This is the first gear on a small servo's motor, which runs at up to 19,000 rpm and gives 8.7 mN m at stall. The 2.0 mm steel shaft has a knurl of 2.04 mm to hold it. It drives a plastic wheel of 48 teeth (module 0.3, 20°, profile shift −0.3) at 3.2:1 on a centre distance of 9.45 mm; above the motor's face that wheel lies from 1.5 to 2.5 mm, the motor's pilot ends at 0.6 mm and a fixed ceiling begins at 2.9 mm. With the motor, the pinion goes through a 6.0 mm hole into a 5.8 mm bore. We make 30,000 a year, and our smallest reamer is 2 mm.

A ratio of 3.2 against 48 teeth means 15 teeth. At 20° so few would be undercut, so the profile is shifted by +0.3, which also brings the centres to exactly 9.45 mm. The tips are then 5.3 mm across and clear the 5.8 mm bore.

Free-cutting brass turns cleanly and runs well against plastic. The blank is turned, drilled, reamed to 2.0 mm and parted off in one chucking, then hobbed on its bore, so teeth and bore run true at 19,000 rpm.

The knurl gives 0.04 mm of press, and nearly 1 mm of brass remains between bore and tooth roots to bear it. A lead-in at one end starts the shaft straight.

It is 1.8 mm long for a wheel of 1.0 mm: it covers the wheel's full width even when pressed on a little high or low, and it grips more of the knurl.

CAD program (FreeCAD, mm):

```python
"""Motor pinion; z = 0 is its lower end, with the lead-in, which sits 0.9 mm above the motor's face."""

from math import acos, cos, pi, radians, sin, tan
import FreeCAD as App
import Part
from FreeCAD import Vector

EDGE_R = 0.2
MOTOR_PINION = (0.3, 15, 0.3, 20)
DEDENDUM = {20: 1.25, 25: 1.2}  # in modules, by pressure angle
THINNING = 0.015  # each tooth is so much thinner, for backlash


def tip_r(gear):
    return gear[0] * (gear[1] / 2 + 1 + gear[2])


MOTOR_PINION_H = 1.8
MOTOR_PINION_BORE = 2.0


def polar(r, angle):
    return Vector(r * cos(angle), r * sin(angle), 0)


def gear_outline(gear):
    """Involute teeth with round roots; the first tooth points along +x."""
    module, teeth, shift, angle = gear
    alpha, pitch_r = radians(angle), module * teeth / 2
    base_r, root_r = pitch_r * cos(alpha), pitch_r + module * (shift - DEDENDUM[angle])
    foot_r = max(base_r, root_r + 0.3 * module)
    at_base = (module * (pi / 2 + 2 * shift * tan(alpha)) - THINNING) / (2 * pitch_r) + tan(alpha) - alpha
    radii = [foot_r + (tip_r(gear) - foot_r) * (k / 4) ** 1.5 for k in range(5)]
    flank = [(r, at_base - tan(acos(base_r / r)) + acos(base_r / r)) for r in radii]
    pitch = 2 * pi / teeth
    edges = []
    for k in range(teeth):
        rising = [polar(r, k * pitch - half) for r, half in flank]
        falling = [polar(r, k * pitch + half) for r, half in reversed(flank)]
        next_foot = polar(foot_r, (k + 1) * pitch - flank[0][1])
        rising_curve, falling_curve = Part.BSplineCurve(), Part.BSplineCurve()
        rising_curve.interpolate(rising)
        falling_curve.interpolate(falling)
        edges += [
            rising_curve.toShape(),
            Part.LineSegment(rising[-1], falling[0]).toShape(),
            falling_curve.toShape(),
            Part.Arc(falling[-1], polar(root_r, (k + 0.5) * pitch), next_foot).toShape(),
        ]
    return Part.Face(Part.Wire(edges))


bore_r = MOTOR_PINION_BORE / 2
pinion = gear_outline(MOTOR_PINION).extrude(Vector(0, 0, MOTOR_PINION_H))
pinion = pinion.cut(Part.makeCylinder(bore_r, MOTOR_PINION_H))
pinion = pinion.cut(Part.makeCone(bore_r + EDGE_R, bore_r, EDGE_R))

result = pinion
Part.show(result)
```
